- Closes the belt drive of a robot vacuum's main brush, steadies the large pulley and hangs one end of the floating brush unit.
- Datum: the brush's axis; x rearward, y up, z outward from the brush housing's end (mm).
- Belt box: open rim at z 8.9, radius 15.2 round (0, 0) and 12.4 round (0, 36.4). Two posts at (±18, 15) end at z 7.5, with 1.8 holes.
- Pulley: runs on a ball bearing of 3 × 7 × 3 at z 5.4 to 8.4, whose inner ring must be held. The belt loads it with up to 20 N.
- Chassis wall from z 11.5 to 13.5: a 6.3 hole at (32, 16) is the unit's pivot. A notch, 8 wide round x -6 and open from y 14.7 to 26.3, limits its swing to 10 degrees, 2 down and 8 up, by a peg at (-6, 18.5). The wall parts at y 16; its upper half goes on after the unit is laid in from above.
- The unit weighs 220 g. Hair and dust all round.
- 50,000 a year.

One moulding can do all three jobs, which puts bearing stub and pivot in the same tool and saves two pins. PC-ABS is tough enough for the knocks that the brush unit takes.

The plate is 1.6 thick and follows the belt box, with an arm rearward to the pivot. The bearing stub is 3 across with a 4.2 shoulder, so only the inner ring touches. 20 N at a lever of 1.5 gives 30 / 2.65 = 11 MPa at its root. A tapered tip finds the bearing as the cover goes on.

Outside, a 6 mm trunnion turns in the wall's hole, and a 5 mm peg in the notch stops the swing. Both stand on wider feet that end 0.3 short of the wall, and both are cored, so the plate shows no sinks and the studs stay round. The two screws sit outside the belt's path, with their heads partly sunk.

CAD program (FreeCAD, mm):

```python
"""Belt cover."""

import math
import FreeCAD as App
import Part
from FreeCAD import Vector

WALL = 2
DRAFT = 0.6


def polar(r, angle, at=(0, 0)):
    return Vector(at[0] + r * math.cos(math.radians(angle)), at[1] + r * math.sin(math.radians(angle)), 0)


def pair(x, *rest):
    return [(-x, *rest), (x, *rest)]


WHEEL_D = 70
AXLE_Z = WHEEL_D / 2
WELL_X = 91  # inner face of the wheel well
ROLLER_Y = 18
ROLLER_D = 38
ROLLER_Z = ROLLER_D / 2
TUNNEL_X = (-77.5, 80.5)
FLOAT_Y = -14
STOP_PEG = (24, AXLE_Z + 2.5)
BELT_C = 36.36
BELT_CASE_H = 8.9
BELT_SCREWS, BELT_SEAT = pair(18, 15), 7.5


def hull(a, ra, b, rb):
    """Two circles and their common tangents."""
    way = math.degrees(math.atan2(b[1] - a[1], b[0] - a[0]))
    half = math.degrees(math.acos((ra - rb) / math.dist(a, b)))
    edges = [
        Part.Arc(polar(ra, way + half, a), polar(ra, way + 180, a), polar(ra, way - half, a)).toShape(),
        Part.LineSegment(polar(ra, way - half, a), polar(rb, way - half, b)).toShape(),
        Part.Arc(polar(rb, way - half, b), polar(rb, way, b), polar(rb, way + half, b)).toShape(),
        Part.LineSegment(polar(rb, way + half, b), polar(ra, way + half, a)).toShape(),
    ]
    return Part.Face(Part.Wire(edges))


def prism(face, z0, z1):
    """The face, drawn from z0 to z1."""
    return face.translated(Vector(0, 0, z0)).extrude(Vector(0, 0, z1 - z0))


def rod(d, a, b, draft=0):
    """A round pin from a to b."""
    way = Vector(*b) - Vector(*a)
    if draft:
        return Part.makeCone(d / 2, d / 2 - way.Length * math.tan(math.radians(draft)), way.Length, Vector(*a), way)
    return Part.makeCylinder(d / 2, way.Length, Vector(*a), way)


def boss(shape, d, z0, z1, *places, draft=DRAFT):
    pins = [rod(d, (x, y, z0), (x, y, z1), draft) for x, y in places or [(0, 0)]]
    return shape.multiFuse(pins).removeSplitter()


def bore(shape, d, z0, z1, *places, draft=0):
    """Holes from their mouth at z0 to z1."""
    for x, y in places:
        shape = shape.cut(rod(d, (x, y, z0), (x, y, z1), draft))
    return shape


FLOAT_AT = (FLOAT_Y - ROLLER_Y, AXLE_Z - ROLLER_Z)
PEG_AT = (STOP_PEG[0] - ROLLER_Y, STOP_PEG[1] - ROLLER_Z)


def belt_case():
    return hull((0, 0), 15.2, (0, BELT_C), 12.4)


def float_studs(shape, hand, z0, z1):
    """Trunnion and stop peg, out to the wheel well's wall."""
    pivot, peg = [(hand * x, y) for x, y in (FLOAT_AT, PEG_AT)]
    shape = boss(shape, 8.4, z0, z1, pivot, draft=1.5)
    shape = boss(shape, 6, z1, z1 + 2.4, pivot, draft=0)
    shape = boss(shape, 6, z0, z1, peg, draft=1.5)
    shape = boss(shape, 5, z1, z1 + 2.4, peg, draft=0)
    shape = bore(shape, 3, z1 + 2.4, z0, pivot, draft=DRAFT)
    return bore(shape, 2.2, z1 + 2.4, z0, peg)


BEARING, BEARING_Z = (3, 7, 3), 5.4  # 683

top = BELT_CASE_H + 1.6
cover = prism(belt_case(), BELT_CASE_H, top).multiFuse([
    prism(hull((8, 15), 7, (-FLOAT_AT[0], FLOAT_AT[1]), 4.5), BELT_CASE_H, top),
    prism(hull(BELT_SCREWS[0], 3.6, BELT_SCREWS[1], 3.6), BELT_CASE_H, top),
]).removeSplitter()
cover = boss(cover, 7, BELT_CASE_H, BELT_SEAT, *BELT_SCREWS, draft=0)
cover = bore(cover, 4.6, top, BELT_SEAT + 1.6, *BELT_SCREWS)
cover = float_studs(cover, -1, top, WELL_X - WALL - 0.3 + TUNNEL_X[0])
cover = bore(cover, 2.5, top, BELT_SEAT, *BELT_SCREWS)
# stub for the pulley's ball bearing, with a shoulder for its inner ring
cover = boss(cover, 4.2, BELT_CASE_H, BEARING_Z + BEARING[2], draft=0)
cover = boss(cover, BEARING[0], BEARING_Z + BEARING[2], BEARING_Z + 0.6, draft=0)
cover = boss(cover, BEARING[0], BEARING_Z + 0.6, BEARING_Z + 0.2, draft=40)

result = cover
Part.show(result)
```
